- Purpose: carry one vertical guide rail of a router's head at a distance from the head plate, so that the drive nut fits behind the slide.
- Rail: 540 long, 20 wide, with M5 screws every 60, the outer ones 30 from its ends. Rail and carriage together are 30 high, and the slide is screwed to the carriages.
- Nut housing: fixed to the slide's back and 46 deep. It must clear the head plate by at least 3.
- Head plate: steel, with a milled groove 20.05 wide and 1 deep for this part, and M5 threads in the groove's floor.
- Load: 400 N at the cutter puts about 570 N on one carriage, either square to the plate or sideways.
- The rail must lie straight. 120 a year.

The nut housing needs 46 + 3 = 49 mm between plate and slide, and the rail with its carriage gives 30. The bar therefore stands 20 mm out of the plate, which leaves the housing 4 mm. With 1 mm in the groove it is 21 thick.

It is steel, sawn from flat bar and then faced on both sides, because the rail copies whatever it lies on. Nothing is folded or welded that could bend it later.

The width is 20, the same as the rail's. It fits the groove with 0.05 of play, so the groove takes the sideways 570 N at the foot. The rail is clamped flush with the bar's side while it is screwed down.

Nine 5.5 mm holes at 60 pitch let the rail's own screws pass into the plate, so the bar needs no fasteners of its own. It is blackened, which adds no thickness worth counting.

The model, in OpenSCAD:

```openscad
// Rail bar. Milled on both faces. Its rail is clamped flush with its side while it is screwed down.

$fn = 96;

CLEAR_5 = 5.5;
RAIL_W = 20;
RAIL_PITCH = 60;
Z_RAIL_L = 540;
BAR = 20;
GROOVE = 1;
eps = 0.01;

function rail_holes(length) =
    let (count = floor((length - 14) / RAIL_PITCH) + 1)
    [for (k = [0 : count - 1]) (k - (count - 1) / 2) * RAIL_PITCH];

length = Z_RAIL_L;
height = BAR + GROOVE;

module strip() {
    difference() {
        translate([-length / 2, -RAIL_W / 2, 0])
            cube([length, RAIL_W, height]);
        for (x = rail_holes(length))
            translate([x, 0, -eps])
                cylinder(d = CLEAR_5, h = height + 2 * eps);
    }
}

strip();
```
